- Joins the top of a balance's glass chamber and carries its sliding top door.
- Datum: x = 0 centreline, y rearward, z above the bench.
- Rear support: an upright of 59 x 27.5 mm, front face y = 105.6, top z = 260.5, with an M5 thread at (0, 124). Its back is bowed: the sides are 10 mm deep and an R33.6 arc joins them, 27.5 mm deep at the middle. Its corners are R6 behind and R1 in front.
- Front support: a bent pane, inner face R473.5 with apex y = -102, top z = 269.6.
- The rear pane, 3 mm, has its outer face at R546.5 with apex y = 101.5, and ends at z = 266.5.
- Side doors pass outside, inner faces x = ±90.5.
- The top door, 164 mm wide and 2.5 N, slides at z = 270. The way in from above must be at least 140 mm wide.
- Two covers are bonded to the part and placed by pegs, 2 mm thick and 2.5 mm long, at x = ±83.4 and y = -80, 0 and 80. The row's length scatters by 0.5 mm.
- Open doors hang out behind and lift the covers by about 5 N in all.
- 3,000 a year.

Two supports, front and rear, and an open middle lead to a U: two rails joined by a bar at the back. It is moulded in ABS as a channel open below, with 2.5 mm walls, which is stiff for its weight and leaves the mould in one pull.

- The rails are 12.9 mm wide. Their inner edges at x = ±77.3 leave 154 mm to reach in, and the door still bears on 4.6 mm each side.
- Their outer faces clear the side doors by 0.3 mm.
- The rails' ends follow the front pane and are bonded to it, because open doors would otherwise lift them.
- The rear pane's edge stands inside the channel, 1 mm under its ceiling, so no glass carries the frame there.
- A socket with 0.4 mm of play fits over the upright, and one M5 screw holds its lid.
- The middle peg holes are round, 2.2 mm, and place the covers. The outer ones are slots 3.6 mm long, which allow 0.8 mm either way.

The part in OpenSCAD (millimetres):

```openscad
// Top frame.

$fn = 96;

WALL = 2.5;
DRAFT = 1;
TAIL_Y = 140;
SHIELD_X = 97;
FRONT_Y = -108.5;
FRONT_R = 480;
REAR_Y = 105;
REAR_R = 550;
GLASS = 3;
GLASS_IN = 3.5;
PLAY = 0.3;
GROOVE_OUT = GLASS_IN - PLAY;
GROOVE_IN = GLASS_IN + GLASS + PLAY;
DOOR_X = SHIELD_X - GLASS_IN;
PANE_X = DOOR_X - GLASS - 0.5;
RAIL_X = 77;
RAIL_Z = 258.5;
SHELF_Z = 270;
BAR_Y = 110.5;
TOP_DOOR_X = 82;
RIB_W = 2.2;
PEG_D = 2;
PEG_YS = [-80, 0, 80];
PEG_HOLE = PEG_D + 0.2;
PEG_SLOT = 3.6;  // the middle peg places a rail cap; slots at the outer two take up the mouldings' shrinkage
RIB_X = TOP_DOOR_X + PLAY + RIB_W / 2;
UPRIGHT_W = 59;
UPRIGHT_Y = 105.6;
UPRIGHT_Z = 260.5;
KNOB_Y = 124;
UPRIGHT_DEPTH = 27.5;
LID_Z = UPRIGHT_Z + WALL;

EPS = 0.01;
SLICE = 0.001;  // thickness of the end slices of a tapered prism
STEPS = 40;     // facets in each half of a wide arc

function sag(radius, x) = radius - sqrt(radius^2 - x^2);

function front_y(inset, x) = FRONT_Y + inset + sag(FRONT_R - inset, x);

function rear_y(inset, x, y = REAR_Y, radius = REAR_R) =
    y - inset - sag(radius - inset, x);

// x positions from -x to x
function span(x) = [for (i = [-STEPS:STEPS]) x * i / STEPS];

// A prism over a convex plan from z0 to z1 that narrows on its way by the draft.
module taper(z0, z1, draft = 0) {
    down = z1 < z0;
    hull() {
        translate([0, 0, down ? z0 - SLICE : z0])
            linear_extrude(SLICE) children();
        translate([0, 0, down ? z1 : z1 - SLICE])
            linear_extrude(SLICE)
                offset(r = -abs(z1 - z0) * tan(draft)) children();
    }
}

module shield_plan(inset, x) {
    polygon(concat(
        [for (t = span(x)) [t, front_y(inset, t)]],
        [for (t = span(x)) [-t, rear_y(inset, -t)]]
    ));
}

module upright_plan(grow = 0) {
    x = UPRIGHT_W / 2;
    bow = UPRIGHT_DEPTH - 10;
    r = (x^2 + bow^2) / (2 * bow);
    offset(r = grow)
        offset(r = 1) offset(delta = -1)
            intersection() {
                offset(r = 6) offset(delta = -6)
                    intersection() {
                        translate([0, UPRIGHT_Y + UPRIGHT_DEPTH - r])
                            circle(r, $fn = 360);
                        translate([-x, UPRIGHT_Y - 10])
                            square([2 * x, UPRIGHT_DEPTH + 20]);
                    }
                translate([-x - 1, UPRIGHT_Y])
                    square([2 * x + 2, UPRIGHT_DEPTH + 1]);
            }
}

// outline of the U, with its opening filled
module top_frame_plan(inset = 0) {
    x0 = SHIELD_X - GROOVE_IN;
    end = REAR_Y - sag(REAR_R, x0);
    bow = BAR_Y - end;
    bar_r = (x0^2 + bow^2) / (2 * bow);
    x = x0 - inset;
    front = GLASS_IN + GLASS + inset;
    polygon(concat(
        [for (t = span(x)) [t, front_y(front, t)]],
        [for (t = span(x)) [-t, rear_y(inset, -t, BAR_Y, bar_r)]]
    ));
}

// opening between the arms of the U
module opening_plan(inset = 0) {
    inner = RAIL_X + 0.3 + inset;
    bar_in = GROOVE_IN + WALL - inset;
    polygon(concat(
        [[-inner, FRONT_Y], [inner, FRONT_Y]],
        [for (t = span(inner)) [-t, rear_y(bar_in, -t)]]
    ));
}

// A U whose ends lie against the front pane.
module top_frame_prism(inset, z0, z1) {
    difference() {
        taper(z0, z1, 0.6) top_frame_plan(inset);
        taper(z0 - EPS, z1 + EPS, -0.6) opening_plan(inset);
    }
}

module top_frame_room() {
    // channel underneath, slots for the rear pane's corners and socket for the upright
    slot_w = PANE_X + 2 - RIB_X;
    slot_x = (RIB_X + PANE_X + 2) / 2;
    intersection() {
        difference() {
            taper(RAIL_Z - EPS, SHELF_Z - WALL, 0.6)
                shield_plan(GROOVE_OUT - 0.1, SHIELD_X);
            taper(SHELF_Z - WALL + EPS, RAIL_Z - 2 * EPS, 0.6)
                shield_plan(GROOVE_IN - 0.1, SHIELD_X + 1);
        }
        for (s = [-1, 1])
            translate([s * slot_x - slot_w / 2, 0, RAIL_Z - 1])
                cube([slot_w, TAIL_Y, SHELF_Z - RAIL_Z + 1]);
    }
    top_frame_prism(WALL, RAIL_Z - EPS, SHELF_Z - WALL);
    translate([0, 0, RAIL_Z - EPS])
        linear_extrude(UPRIGHT_Z - RAIL_Z + EPS) upright_plan(0.4);
}

module top_frame() {
    difference() {
        union() {
            top_frame_prism(0, RAIL_Z, SHELF_Z);
            taper(RAIL_Z, LID_Z, DRAFT) upright_plan(WALL);
        }
        top_frame_room();

        translate([0, KNOB_Y, LID_Z - 3])
            cylinder(d = 5.5, h = 3 + EPS);

        translate([0, 0, SHELF_Z - WALL - EPS])
            linear_extrude(WALL + 2 * EPS)
                for (s = [-1, 1]) {
                    translate([s * RIB_X, PEG_YS[1]]) circle(d = PEG_HOLE);
                    for (y = [PEG_YS[0], PEG_YS[2]])
                        hull()
                            for (e = [-1, 1])
                                translate([s * RIB_X, y + e * (PEG_SLOT - PEG_HOLE) / 2])
                                    circle(d = PEG_HOLE);
                }
    }
}

top_frame();
```
